Under the centre of a quadcopter hangs a tray for the reserve battery, a camera and a range sensor, up to 0.5 kg together. From the tray's centre, the 6 mm posts that hold it have M3 threads at (50, 40), (74, -40), (-74, ±40) and (±16, ±84), and leave 20 mm of height. The battery is 128 × 70 × 14 mm, centred with its length along x, and must be held by two 16 mm straps yet come out by hand, past the aircraft's right leg, a 12 mm tube that stands at (175, 0). The camera sits at (-22.5, -57.5), turned by -45°, and the range sensor at (22, 54); each has two M3 threads in its base, 22 mm apart along x before the camera's turn, and the sensor looks down through a 12 mm nose. Ten a year, for dry weather.

A load of 5 N on eight posts asks little of the tray, so it is flat 5052 sheet, 1.9 mm thick, laser cut and anodised black.

The outline follows what it carries. The middle is 160 × 92 mm, for the battery and its four corner posts. Two noses taper to 42 mm wide and reach 92 mm from the centre; they take the end posts, the camera and the range sensor.

Each strap passes through two slots of 19 × 3 mm, at x = ±35 and 35.5 mm from the centreline, just at the battery's sides. It closes under the tray, and when slackened it stays in its slots, so it can't get lost during a swap.

A 13 mm hole lets the range sensor's nose through with 0.5 mm all round. A 44 mm square window under the battery saves about 10 g.

The part in OpenSCAD (millimetres):

```openscad
// Tray.

$fn = 96;

CLEAR_M3 = 3.4;
PLATE = 1.9;
PLATE_CORNER = 6;
TRAY_L = 160;
TRAY_W = 92;
TRAY_SHOULDER = 50;
TRAY_NOSE = 92;
TRAY_NOSE_W = 42;
TRAY_CORNER = 4;
END_POST_X = 74;
END_POST_Y = 40;
NOSE_POST_X = 16;
NOSE_POST_Y = 84;
GATE_POST_X = 50;  // the far right post stands back, so that the battery swings out past the right leg
TRAY_POSTS = [
    [GATE_POST_X, END_POST_Y], [END_POST_X, -END_POST_Y],
    [-END_POST_X, END_POST_Y], [-END_POST_X, -END_POST_Y],
    for (i = [1, -1], j = [1, -1]) [i * NOSE_POST_X, j * NOSE_POST_Y]
];
BATTERY = [128, 70, 14];
TRAY_WINDOW = 44;
STRAP_X = 35;
STRAP_T = 1;
STRAP_SLOT = [19, 3];
CAMERA_XY = [-22.5, -57.5];
CAMERA_TURN = -45;
RANGE_XY = [22, 54];
RANGE_WINDOW = 13;
SENSOR_SCREW_PITCH = 22;

module sensor_screws() {
    for (i = [1, -1])
        translate([i * SENSOR_SCREW_PITCH / 2, 0])
            circle(d = CLEAR_M3);
}

module slot(size) {
    hull()
        for (i = [1, -1])
            translate([i * (size[0] - size[1]) / 2, 0])
                circle(d = size[1]);
}

module rounded_square(size, r) {
    offset(r = r)
        square(size - 2 * r, center = true);
}

// The tray's outline and post holes.
module tray_outline() {
    quarter = [[TRAY_L / 2, TRAY_W / 2], [TRAY_SHOULDER, TRAY_W / 2], [TRAY_NOSE_W / 2, TRAY_NOSE]];
    half = [each quarter, for (i = [2 : -1 : 0]) [-quarter[i][0], quarter[i][1]]];
    difference() {
        offset(r = TRAY_CORNER) offset(delta = -TRAY_CORNER)
            offset(r = -TRAY_CORNER) offset(delta = TRAY_CORNER)
                polygon([each half, for (p = half) -p]);
        for (p = TRAY_POSTS)
            translate(p)
                circle(d = CLEAR_M3);
    }
}

module tray() {
    linear_extrude(PLATE)
        difference() {
            tray_outline();
            for (i = [1, -1], j = [1, -1])
                translate([i * STRAP_X, j * (BATTERY[1] + STRAP_T) / 2])
                    slot(STRAP_SLOT);
            rounded_square(TRAY_WINDOW, PLATE_CORNER);
            translate(RANGE_XY) {
                circle(d = RANGE_WINDOW);
                sensor_screws();
            }
            translate(CAMERA_XY)
                rotate(CAMERA_TURN)
                    sensor_screws();
        }
}

tray();
```
